Two rockers of a mobile robot swing on one fixed 25 mm shaft that runs across the frame. Where it passes each 5 mm side wall, the shaft needs a support that carries about 1.7 kN from the rocker outside, keeps the shaft from turning or sliding, and is the inner stop for the rocker. With the wall's inner face as datum, the flange of the rocker's bush, 42 mm across, begins 20 mm outward and needs a few tenths of running clearance. The two supports must line up after the frame is built. We need 300 a year.

In the bare wall the shaft would bear on 5 mm: 1,700 / (25 × 5) = 14 MPa, with no place for a locking screw. A turned boss 19.8 mm long brings that under 4 MPa and leaves 0.2 mm to the bush's flange.

It is mild steel, because it is welded to the wall. A 35 mm spigot, as long as the wall is thick, locates it in the wall's hole, and the shoulder behind it grows to 45 mm. That gives the 42 mm flange a full face to run against.

An M6 thread enters radially 13 mm from the spigot's end, in the thick part, where the finished wall is 10 mm and hides a 10 mm set screw. Welding pulls the walls, so both bosses are bored and reamed in line to 25 mm afterwards. A bore turned to 25 mm at once would leave the reamer nothing to true up, so it is turned to 24 mm before welding, which leaves 0.5 mm a side. Its 1 mm chamfers open to 26 mm, and 0.5 mm of them remains for the shaft's entry. The outer edges of both ends have 0.5 mm chamfers.

The part in CadQuery (millimetres):

```python
"""Shaft boss as turned, before welding, stood on end: z = 0 is the wall's inner face, and z runs outward along the shaft; the locking screw's side, -y, points down in the robot."""

import cadquery as cq

PLATE = 5
BAY_X = 150
ROCKER_X = 207
PIVOT_D = 25
HUB_D = 45
HUB_L = 68
BUSH_FLANGE = 3
BOSS_SPIGOT = 35

ACROSS = cq.Plane.named("XZ")  # x across, z up, seen from the front
BOSS_L = ROCKER_X - HUB_L / 2 - BUSH_FLANGE - 0.2 - BAY_X
BOSS_SCREW = 13
BORE_STOCK = 0.5  # a side; bored and reamed in line to PIVOT_D after welding
BORE_EDGE = BORE_STOCK + 0.5  # leaves a 0.5 chamfer on the finished bore

a, s, b = PIVOT_D / 2 - BORE_STOCK, BOSS_SPIGOT / 2, HUB_D / 2
part = (
    cq.Workplane(ACROSS)
    .polyline([
        (a + BORE_EDGE, 0),
        (s - 0.5, 0),
        (s, 0.5),
        (s, PLATE),
        (b, PLATE),
        (b, BOSS_L - 0.5),
        (b - 0.5, BOSS_L),
        (a + BORE_EDGE, BOSS_L),
        (a, BOSS_L - BORE_EDGE),
        (a, BORE_EDGE),
    ])
    .close()
    .revolve(360, (0, 0), (0, 1))
)
screw_hole = cq.Workplane(ACROSS).center(0, BOSS_SCREW).circle(6 / 2).extrude(HUB_D)

result = part.cut(screw_hole)
```
